Design the front wall of a fan's spiral housing. The fan stands in an air shower's side wall and blows upward; this part also carries its motor and wheel. Coordinates are from the fan's axis, seen from the front, x right and y up.

- Spiral sheet, 1.2 mm thick, joined to the back of this part. Its inner faces lie at x = 225, y = -205, x = -185 and y = 165, with corner radii of 213 (lower right), 193 (lower left) and 173 mm (upper left).
- Outlet from x = 92 to 225, ending under a flange at y = 215.
- Inlet unit with a 332 mm flange, held by four M6 screws on a 312 mm circle, at 45 degrees to the axes.
- Motor and wheel weigh 5.1 kg and turn at 2,750 rpm. The 280 mm wheel must come out forward with the motor.
- A steel foot is joined to the front, up to y = -170.
- 800 a year.

A flat plate is enough, as the spiral sheet gives the housing its depth. It is laser cut from 1.5 mm DC01, which welds to the spiral, foot and flange; at 800 a year a laser needs no tool for this outline.

From the outlet down and round to the top, the edge follows the spiral 8 mm outside its inner face, with radii of 221, 201 and 181 mm. Past the 1.2 mm sheet that leaves a 6.8 mm ledge for the weld. At the outlet the plate narrows to a neck from x = 84 to 233 and ends at y = 215, where it meets the flange.

The opening is 286 mm, so the 280 mm wheel passes with 3 mm all round and the fan can be serviced from the front. The inlet's flange covers the opening's edge by 23 mm.

Four 8.7 mm holes take M6 clinch nuts, since 1.5 mm is too thin for a useful thread. They leave 8.6 mm of metal to the opening.

I estimate that the motor sways at 75 Hz or more on this plate and its bracket, against 2,750 / 60 = 46 turns a second. That is to be tested.

CAD program (FreeCAD, mm):

```python
"""Front cheek."""

import math

import FreeCAD as App
import Part
from FreeCAD import Vector

STOUT = 1.5  # thickness of the plate
SCROLL_TOP, SCROLL_STEP = 165, 20  # the spiral opens by one step in each quarter
SCROLL_LEFT, SCROLL_LOW, SCROLL_RIGHT = (SCROLL_TOP + n * SCROLL_STEP for n in (1, 2, 3))
SCROLL_RADII = [SCROLL_TOP + 8 + n * SCROLL_STEP for n in range(3)]
TONGUE_X = 92
CHEEK_LAND = 8
OUTLET_H = 215
WHEEL_HOLE = 286
INLET_CIRCLE = 312
CLINCH = {4: (5.4, 7.9, 2), 6: (8.7, 11, 4)}  # shank, body, height


def circle_of(diameter, count, start=0):
    angles = [math.radians(start + n * 360 / count) for n in range(count)]
    return [Vector(diameter / 2 * math.cos(a), diameter / 2 * math.sin(a), 0) for a in angles]


INLET_SCREWS = circle_of(INLET_CIRCLE, 4, 45)


def pierce(shape, places, diameter, reach=5):
    """Holes through what lies within reach of each place, along its z."""
    for place in places:
        shape = shape.cut(Part.makeCylinder(diameter / 2, 2 * reach, place - Vector(0, 0, reach)))
    return shape


def make_rear_cheek():
    left, low, right, top = (size + CHEEK_LAND for size in (SCROLL_LEFT, SCROLL_LOW, SCROLL_RIGHT, SCROLL_TOP))
    neck, quarters = TONGUE_X - CHEEK_LAND, [(-left, top), (-left, -low), (right, -low)]
    points = [Vector(x, y, 0) for x, y in [(neck, OUTLET_H), (neck, top), *quarters, (right, OUTLET_H)]]
    edges = []
    start = points[0]
    for n, radius in enumerate([0, *SCROLL_RADII], 1):
        # each corner is square, rounded by a quarter circle
        radius += CHEEK_LAND
        corner = points[n]
        back = (points[n - 1] - corner).normalize() * radius
        ahead = (points[n + 1] - corner).normalize() * radius
        middle = corner + (back + ahead) * (1 - math.sqrt(0.5))
        edges.append(Part.LineSegment(start, corner + back).toShape())
        edges.append(Part.Arc(corner + back, middle, corner + ahead).toShape())
        start = corner + ahead
    edges.append(Part.LineSegment(start, points[-1]).toShape())
    edges.append(Part.LineSegment(points[-1], points[0]).toShape())
    outline = Part.Face(Part.Wire(edges))
    return outline.extrude(Vector(0, 0, STOUT))


cheek = make_rear_cheek()
cheek = pierce(cheek, [Vector(0, 0, 0)], WHEEL_HOLE)
cheek = pierce(cheek, INLET_SCREWS, CLINCH[6][0])

result = cheek
Part.show(result)
```
